The head is the last hinged housing of a robot's wrist. It swings ±120° between the legs of a fork and carries the gearbox that turns the tool.

Datum is the wrist centre: x toward the tool, y along the swing axis. Two like gearboxes bolt on, one at y = 86 facing +y, one at x = 146 facing +x. Each has a 150 mm pilot, 44 mm long, and twelve M8 screws on a 174 mm circle. At −y, the head turns on an 80 × 100 × 10 ball bearing with a 7 mm shaft seal outside it. The fork's leg there is 86 mm in half-width, with its inner face at y = −80. The fork's web lies 172 mm behind the swing axis.

Inside, mitre gears 79 mm across mesh at the centre, in oil. Gauge pins of 6 mm set both axes. Swing torque 2 kN m at peak, payload 170 kg. Washed down; 100 a year.

Three round openings on two crossing axes meet in one oil-filled chamber. That is a casting, and at 100 a year a sand casting. One core forms the chamber and is held through the same three openings, so no extra holes need plugging. Ductile iron expands like the steel gearboxes in it, so their seats keep their fit when warm.

The shell is a ball of 109 mm radius with a nose of 99 mm radius toward the tool. Round each 150 mm seat that leaves about 23 mm or more, enough for the M8 threads, except where the flat for the fork's leg cuts into the nose. At 120° of swing the nose's corner comes 159 mm behind the axis, 13 mm short of the fork's web.

The −y side is a milled flat at y = −78, 2 mm from the leg and cut only where the leg passes. Its 100 mm seat is 20 mm deep, for bearing and seal. A cast flat at y = −76 leaves only 0.9 mm of iron over the inner end of the nose's 150 mm seat, and a sand casting's tolerance can open that to the oil. At y = −78 there is 2.9 mm, and milling keeps it. Of the 2 mm to the leg, the leg's own casting tolerance can take about 1.5 mm. An M16 × 1.5 oil port sits at the back.

The model, in build123d:

```python
"""Wrist head."""

import math
from dataclasses import dataclass
from functools import cache
from build123d import *

def facing(way, x=0, y=0, z=0):
    """A plane through a point that looks along "+X", "-Y" and so on."""
    normal = [(1 if way[0] == "+" else -1) * (axis == way[1]) for axis in "XYZ"]
    return Plane((x, y, z), x_dir=(0, 1, 0) if way[1] == "X" else (1, 0, 0), z_dir=normal)


def polar(radius, angle, centre=(0, 0)):
    return centre[0] + radius * math.cos(math.radians(angle)), centre[1] + radius * math.sin(math.radians(angle))


def ring(count, circle, start=0):
    """The points of a bolt circle."""
    return [polar(circle / 2, start + 360 * k / count) for k in range(count)]


def corners(u, v):
    return [(u, v), (-u, v), (-u, -v), (u, -v)]


PITCH = {3: 0.5, 4: 0.7, 5: 0.8, 6: 1, 8: 1.25, 10: 1.5, 12: 1.75, 16: 2, 20: 2.5, 24: 3}


@dataclass
class Holes:
    """Like holes in a face that looks out of the metal. kind: drill, tap or ream; sink: a counterbore's diameter and depth; passage: how deep the drill goes on; slot: the length along u of a milled one."""
    face: Plane
    points: list
    d: float
    depth: float
    kind: str = "drill"
    through: bool = False
    sink: tuple = (0, 0)
    fine: float = 0
    flat: bool = False
    passage: float = 0
    slot: float = 0

    @property
    def pitch(self):
        return self.fine or PITCH[self.d]

    @property
    def drill_d(self):
        return {"drill": self.d, "ream": self.d - 0.5 if self.d > 13 else self.d - 0.2}.get(self.kind) or round(self.d - self.pitch + 0.01, 1)

    @property
    def drill_depth(self):
        if self.passage or self.through or self.kind == "drill":
            return self.passage or self.depth
        return self.depth + (1 if self.kind == "ream" else (1.6 if self.flat else 3) * self.pitch)

    def seats(self, lift=0):
        """Where the heads of the screws bear."""
        return [self.face.location * Pos(u, v, lift - self.sink[1]) for u, v in self.points]

    def slot_outlines(self):
        with BuildSketch(mode=Mode.PRIVATE) as sketch:
            SlotOverall(self.slot, self.d)
        return [seat * sketch.face() for seat in self.seats()]

    def threads(self):
        ends = [[tuple(self.face.from_local_coords((u, v, w))) for w in (0, -self.depth)] for u, v in self.points]
        return [{"male": False, "d": self.d, "pitch": self.pitch, "from": a, "to": b} for a, b in ends]


@dataclass(eq=False)
class Reducer:
    """A cycloidal reducer along z: the case's mounting face is z = 0, and the output looks toward +z."""
    case: list  # outside of the case, (r, z) from back to front
    carrier_r: float
    back: float
    output: float
    pilot: tuple  # radius and height on the output; a recess if the height is negative
    input_r: float
    bearing: tuple  # radial and axial section of the two main bearings
    case_holes: Holes
    output_holes: Holes
    dowels: list
    ports: tuple = ()

    @property
    def dowel_holes(self):
        return dowel_holes(Plane.XY.offset(self.output), self.dowels)


def dowel_holes(face, points):
    return Holes(face, points, DOWEL[0], DOWEL_DEPTH, "ream")


def gauge_hole(face, depth=8, through=False, sink=(0, 0)):
    """One of the two holes that the mastering gauge enters, across a joint, when the axis stands at its reference."""
    return Holes(face, CENTRE, 6, depth, "ream", through, sink)


CENTRE = [(0, 0)]
DRAFT = 1.5
LEAD = 0.8  # lead-in of bores and spigots
SLIP = 0.02  # off the radius of a spigot or shaft that slides into its bore
SEAT = 0.06  # on the radius of a milled seat that a bought unit slides into
RANGE = {"A1": (-185, 185), "A2": (-142, 0), "A3": (-120, 148), "A4": (-350, 350), "A5": (-120, 120), "A6": (-350, 350)}
DOWEL = (8, 24)
DOWEL_DEPTH = DOWEL[1] / 2 + 0.5
HAND_CASE, HAND_OUTPUT = ring(12, 174, 15), ring(8, 78, 22.5)
HAND_REDUCER = Reducer([(75 - SLIP, -44), (75 - SLIP, 0), (98, 0), (98, 15), (96, 17)], 67, -41, 22, (25, -5), 15, (9, 12),
                       Holes(facing("+Z", z=17), HAND_CASE, 9, 17, through=True, sink=(14, 8.5)), Holes(facing("+Z", z=22), HAND_OUTPUT, 10, 19, "tap"), ring(4, 86))
HAND_SEAT_R = 75 + SEAT
LEG_R = 86
FAR_LEG = (108, 140)
A5_GAUGE = 76  # from the swing axis, toward the tool
HEAD_R, NOSE_R, HEAD_FLAT = 109, 99, -78  # the flat is milled, and leaves 2.9 mm of iron over the seat in the nose
NOSE_RIB = (118, 78)  # length, and reach to the far side and upward
HEAD_SEAT = (50, 20)
A5_SEAT, A6_SEAT = FAR_LEG[0] - HAND_REDUCER.output, 146
HEAD_HOLES = {
    "A5 case": Holes(facing("+Y", y=A5_SEAT), HAND_CASE, 8, 17, "tap"),
    "A6 case": Holes(facing("+X", A6_SEAT), HAND_CASE, 8, 17, "tap"),
    "oil": Holes(facing("-X", -HEAD_R), CENTRE, 16, 24, "tap", through=True, fine=1.5, sink=(26, 6)),
    "A5 gauge": gauge_hole(facing("-Y", A5_GAUGE, HEAD_FLAT)),
    "A6 gauge": gauge_hole(facing("-Z", A6_SEAT - 16, 0, -NOSE_R)),
}


def outline(points):
    """A flat face through (u, v) points; a third number rounds that corner."""
    clockwise = sum(a[0] * b[1] - a[1] * b[0] for a, b in zip(points, points[1:] + points[:1])) < 0
    face = Face(Wire.make_polygon([p[:2] for p in (points[::-1] if clockwise else points)]))
    for u, v, radius in (p for p in points if len(p) > 2):
        face = face.fillet_2d(radius, [face.vertices().sort_by_distance((u, v, 0))[0]])
    return face


def oblong(width, height, radius=0, centre=(0, 0)):
    return [(centre[0] + u, centre[1] + v, radius)[:3 if radius else 2] for u, v in corners(width / 2, height / 2)]


def chamfered(profile):
    """A turned profile of (r, z) points; a third number chamfers that corner."""
    points = []
    for before, corner, after in zip(profile[-1:] + profile[:-1], profile, profile[1:] + profile[:1]):
        if len(corner) == 2:
            points.append(corner)
            continue
        for other in (before, after):
            share = corner[2] / math.dist(corner[:2], other[:2])
            points.append((corner[0] + (other[0] - corner[0]) * share, corner[1] + (other[1] - corner[1]) * share))
    return points


def spun(section, plane=Plane.XY, mode=Mode.ADD):
    """Revolves a face drawn in (r, z) about the plane's normal."""
    add(plane * Solid.revolve(Plane.XZ * section, 360, Axis.Z), mode=mode)


def turned(profile, plane=Plane.XY, mode=Mode.ADD):
    spun(outline(chamfered(profile)), plane, mode)


def post(radius, start, end, plane=Plane.XY, mode=Mode.ADD, end_radius=None):
    turned([(0, start), (radius, start), (end_radius or radius, end), (0, end)], plane, mode)


def bore(plane, *steps, lead=LEAD):
    """A bore under a face, in steps of (radius, depth), with a lead-in at its mouth."""
    profile, top = [(0, 0), (steps[0][0] + lead, 0)] if lead else [(0, 0)], lead
    for radius, depth in steps:
        profile += [(radius, -top), (radius, -depth)]
        top = depth
    turned(profile + [(0, -top)], plane, Mode.SUBTRACT)


def prism(points, plane, length, mode=Mode.ADD, taper=0):
    """Extrudes an outline along the plane's normal."""
    extrude(plane * (outline(points) if isinstance(points, list) else points), length, dir=plane.z_dir, taper=taper, mode=mode)


def side_prism(points, near, far, mode=Mode.ADD):
    """Extrudes an outline of (x, z) points between two values of y."""
    prism(points, facing("-Y", y=far), far - near, mode)


def arched(arc, *points):
    """A face bounded by an arc through three points, and by straight lines from its end back to its start."""
    path = [arc[-1], *points, arc[0]]
    return Face(Wire([Edge.make_three_point_arc(*arc), *(Edge.make_line(a, b) for a, b in zip(path, path[1:]))]))


def drill(*patterns):
    for holes in patterns:
        if holes.slot:
            extrude(holes.slot_outlines(), holes.depth, dir=-holes.face.z_dir, mode=Mode.SUBTRACT)
            continue
        r, core, (sink_d, sink_depth) = holes.d / 2, holes.drill_d / 2, holes.sink
        profile = [(0, 0), (sink_d / 2, 0), (sink_d / 2, -sink_depth)] if sink_d else [(0, 0)]
        profile += [(r, -sink_depth), (r, -holes.depth)]
        if holes.drill_depth > holes.depth:
            profile += [(core, -holes.depth), (core, -holes.drill_depth)]
        point = 0 if holes.through or holes.flat else core / math.tan(math.radians(59))
        cutter = Solid.revolve(Plane.XZ * outline(profile + [(0, -holes.drill_depth - point)]), 360, Axis.Z)
        add([holes.face.location * Pos(u, v) * cutter for u, v in holes.points], mode=Mode.SUBTRACT)


def leg_sweep():
    """The outline, in the head's (x, z), that the near leg of the fork passes over."""
    reach, swing = LEG_R + 3, 180 - RANGE["A5"][1]
    apex = (reach / math.sin(math.radians(swing)), 0)
    return [polar(110, -swing, apex), apex, polar(110, swing, apex), (-110, 110), (-110, -110)]


@cache
def head_skin():
    with BuildPart() as part:
        spun(arched([(0, -HEAD_R), (HEAD_R, 0), (0, HEAD_R)]), facing("+Y"))
        post(NOSE_R - 1, 0, A5_SEAT, facing("+Y"))
        post(NOSE_R, 0, A6_SEAT, facing("+X"))
        prism(oblong(*NOSE_RIB, 6, [size / 2 for size in NOSE_RIB]), Plane.XY.offset(40), NOSE_RIB[1] - 40, taper=DRAFT)
        side_prism(leg_sweep(), -120, HEAD_FLAT, Mode.SUBTRACT)
    return part.part


@cache
def head_room():
    """The chamber for the mitre gears, with a core print through each seat"""
    with BuildPart() as part:
        spun(outline([(0, -130), (44, -130), (44, -53), (68, -53, 10), (90, -15, 30), (90, 25, 30), (78, 54, 4), (71, 54), (71, 140), (0, 140)]), facing("+Y"))
        turned([(0, 0), (52, 0), (52, 80), (71, 104), (71, A6_SEAT + 50), (0, A6_SEAT + 50)], facing("+X"))
    return part.part


with BuildPart() as part:
    add(head_skin())
    add(head_room(), mode=Mode.SUBTRACT)
    post(NOSE_R + 1, 0, 30, HEAD_HOLES["A5 case"].face, Mode.SUBTRACT)
    for seat in ("A5 case", "A6 case"):
        bore(HEAD_HOLES[seat].face, (HAND_SEAT_R, 45))
    bore(facing("-Y", y=HEAD_FLAT), HEAD_SEAT)
    drill(*HEAD_HOLES.values())

result = part.part
```
